A sheet wall separates the drum bay of a solvent cabinet from its pump room. A hand must sometimes reach through it to service sample taps and instruments; otherwise a screwed cover shuts the opening. Design the fixed seat for that cover, on the drum bay's side.

- Positions count from the opening's centre.
- The wall is 1.5 mm stainless sheet. Its opening is 170 wide and 500 high with corners of 15 radius, and must stay fully clear.
- The cover is a flat plate of 218 x 548, held by six M5 screws at 97 to each side, at mid-height and 262 above and below.
- The wall has 7 mm holes behind these screws.
- A foam gasket between cover and seat is squeezed from 3 to 2 mm.
- The screws are undone and refitted at service.
- NMP vapour and splashes occur.
- One per cabinet, 40 cabinets a year.

The wall is too thin to hold the cover's screws: 1.5 mm gives M5 less than two turns. The seat therefore brings the thread and a firm face for the gasket. It is a flat ring, laser-cut from 4 mm 304 stainless, tapped and welded to the wall. Four millimetres give five turns, enough for screws that come out again and again. Stainless needs no paint, which NMP would strip.

Its window repeats the wall's opening, 170 x 500 with 15 mm corners, so no ledge narrows the way for a hand. Outside it matches the cover at 218 x 548. That leaves a band 24 mm wide all round for the foam.

The six holes follow the middle of the band, 12 mm from its outer edge. They go right through, and the screws' tips run on into the wall's 7 mm holes instead of bottoming.

The part in OpenSCAD (millimetres):

```openscad
// Access frame.

$fn = 96;

ACCESS = [170, 500];
ACCESS_LAP = 24;
ACCESS_SCREWS = [
    for (side = [-1, 1], n = [-1, 0, 1])
        [side * (ACCESS[0] + ACCESS_LAP) / 2, n * (ACCESS[1] + ACCESS_LAP) / 2]
];
STOP_T = 4;

module holes(d, places, z0 = -20, z1 = 20) {
    for (p = places)
        translate([p[0], p[1], z0])
            cylinder(d = d, h = z1 - z0);
}

module slab(w, h, z0, z1, r) {
    translate([0, 0, z0])
        linear_extrude(height = z1 - z0)
            offset(r = r)
                square([w - 2 * r, h - 2 * r], center = true);
}

module window(w, h, r) {
    slab(w, h, -20, 20, r);
}

module access_plate(t, hole = 5.5) {
    difference() {
        slab(ACCESS[0] + 2 * ACCESS_LAP, ACCESS[1] + 2 * ACCESS_LAP, 0, t, 8);
        holes(hole, ACCESS_SCREWS);
    }
}

module access_frame() {
    difference() {
        access_plate(STOP_T, 5);
        window(ACCESS[0], ACCESS[1], 15);
    }
}

access_frame();
```
